- Purpose: to push a flat slide from side to side, 1.3 mm each way, and so rock a toy's legs.
- Datum: the axis of a 2 mm steel shaft, and the shoulder that the part rests on (height 0), millimetres.
- The shaft turns at 450 rpm; this part turns on it independently, at about 205 rpm.
- Slide: acetal, 0.1 to 1.5 high, with a slot 6.5 wide that lies across its travel.
- Fixed plate: 1.65 to 2.85 high, with a 9.8 hole round the axis.
- Driving pinion: 15 teeth, module 0.5, 20 degrees, profile shift +0.2, axis 12 away, 3.05 to 5.05 high.
- Above, another gear's hub turns at height 4.95. A hood of about 18.3 inside diameter surrounds the teeth.
- The slide resists with up to 4 N. Greased.
- 200,000 a year.

The speed ratio is 2.2, so 15 teeth call for 33, and 48 teeth of module 0.5 give exactly the 12 mm between the axes. A shift of -0.2 matches the pinion's. The wheel is 17.4 mm across its tips and clears the hood by almost half a millimetre.

The crank is a round disc under the wheel, 1.3 mm off the axis, moulded in one piece with it. It is 6.4 mm across to fit the slot. That leaves 0.85 mm of wall between the 2.1 mm bore and the disc's near side. It sweeps 9 mm, inside the plate's 9.8 mm hole, so the part can be lowered through the plate from above. At 4 N the disc needs 4 x 1.3 = 5.2 mN m to push the slide. Its rim also rubs in the slot, 3.2 mm from its centre: at a friction of about 0.15, greased, that adds 4 x 0.15 x 3.2 = 1.9 mN m, so it needs about 7.1 mN m in all.

Injection-moulded acetal runs both on the steel shaft and in the slot. The bore goes through wheel and disc, 4.8 mm long, against the slide's side push. A small chamfer round the disc's lower edge helps it into the slot.

CAD program (FreeCAD, mm):

```python
"""Crank gear. Runs free on the main shaft; its eccentric moves the leg slide.
Z runs up from the toy's floor: the shoulder, height 0 in the brief, is at Z = 17.15, and the part is drawn 0.05 above it."""

import math
import FreeCAD as App
import Part
from FreeCAD import Vector

DRAFT = 0.75
RUN = 0.1
MODULE, PRESSURE, BACKLASH, SHIFT = 0.5, 20, 0.12, 0.4  # shift in modules: this gear takes -SHIFT / 2, its pinion +SHIFT / 2
CRANK_FORM = (1.1, 1.35, BACKLASH / 2)
CRANK_TEETH = 33
SHAFT_D = 2
FACE, GAP = 1.8, 0.2  # the gears' width, and the air between their levels
SLIDE_Z = 17.25
DECK_Z = 18.8
PLATE = 1.2
CRANK_Z = DECK_Z + PLATE + GAP
MAIN_Z = CRANK_Z + FACE + GAP
THROW = 1.3
ECCENTRIC_D = 6.4


def boss(places, d, root, tip, draft=DRAFT):
    """Round posts or holes from the height root to the height tip, d across at the tip."""
    height = abs(tip - root)
    radii = (d / 2 + height * math.tan(math.radians(draft)), d / 2)
    posts = []
    for x, y in places:
        base = Vector(x, y, min(root, tip))
        if draft:
            posts.append(Part.makeCone(*(radii if tip > root else radii[::-1]), height, base))
        else:
            posts.append(Part.makeCylinder(d / 2, height, base))
    return Part.makeCompound(posts)


def bore(shape, places, d, z0, z1):
    return shape.cut(boss(places, d, z0, z1, draft=0))


def lead_in(shape, places, d, z, way, size=0.25):
    """Chamfers the mouths of holes that run up (way 1) or down (-1) from the height z."""
    return shape.cut(boss(places, d - 0.2, z - way * 0.1, z + way * (size + 0.1), draft=45))


def tooth_angle(teeth, shift, radius, thinned=BACKLASH / 2):
    """Half the angle that an involute tooth takes at that radius."""
    def involute(angle):
        return math.tan(angle) - angle
    pressure, pitch = math.radians(PRESSURE), MODULE * teeth / 2
    thick = MODULE * (math.pi / 2 + 2 * shift * math.tan(pressure)) - thinned
    return thick / 2 / pitch + involute(pressure) - involute(math.acos(min(pitch * math.cos(pressure) / radius, 1)))


def spur(teeth, z0, z1, shift, form, turn=0):
    """Involute teeth between two heights; with turn 0 a tooth points along X, with 0.5 a gap."""
    pitch, (addendum, dedendum, thinned) = MODULE * teeth / 2, form
    root, tip, base = pitch + MODULE * (shift - dedendum), pitch + MODULE * (shift + addendum), pitch * math.cos(math.radians(PRESSURE))
    foot = base if base > root + 0.1 else root

    def at(k, radius, side):
        angle = 2 * math.pi * (k + turn) / teeth + side * tooth_angle(teeth, shift, radius, thinned)
        return Vector(radius * math.cos(angle), radius * math.sin(angle), z0)

    edges = []
    for k in range(teeth):
        edges.append(Part.Arc(at(k, foot, -1), at(k, (foot + tip) / 2, -1), at(k, tip, -1)).toShape())
        edges.append(Part.LineSegment(at(k, tip, -1), at(k, tip, 1)).toShape())
        edges.append(Part.Arc(at(k, tip, 1), at(k, (foot + tip) / 2, 1), at(k, foot, 1)).toShape())
        points = [at(k, foot, 1), *([at(k, root, 1), at(k + 1, root, -1)] if foot > root else []), at(k + 1, foot, -1)]
        edges += Part.makePolygon(points).Edges
    return Part.Face(Part.Wire(edges)).extrude(Vector(0, 0, z1 - z0))


def axle_bore(shape, d, z0, z1, chamfer_size=0.15):
    """A gear's bore, with a lead-in at its lower end."""
    shape = bore(shape, [(0, 0)], d, z0, z1)
    return lead_in(shape, [(0, 0)], d, z0, 1, chamfer_size)


gear = spur(CRANK_TEETH, CRANK_Z, CRANK_Z + FACE, -SHIFT / 2, CRANK_FORM)
gear = gear.fuse(boss([(THROW, 0)], ECCENTRIC_D, CRANK_Z, SLIDE_Z - 0.05, draft=0)).removeSplitter()
gear = gear.makeChamfer(0.3, [e for e in gear.Edges if e.CenterOfMass.z < SLIDE_Z])
gear = axle_bore(gear, SHAFT_D + RUN, SLIDE_Z - 0.05, MAIN_Z)

result = gear
Part.show(result)
```
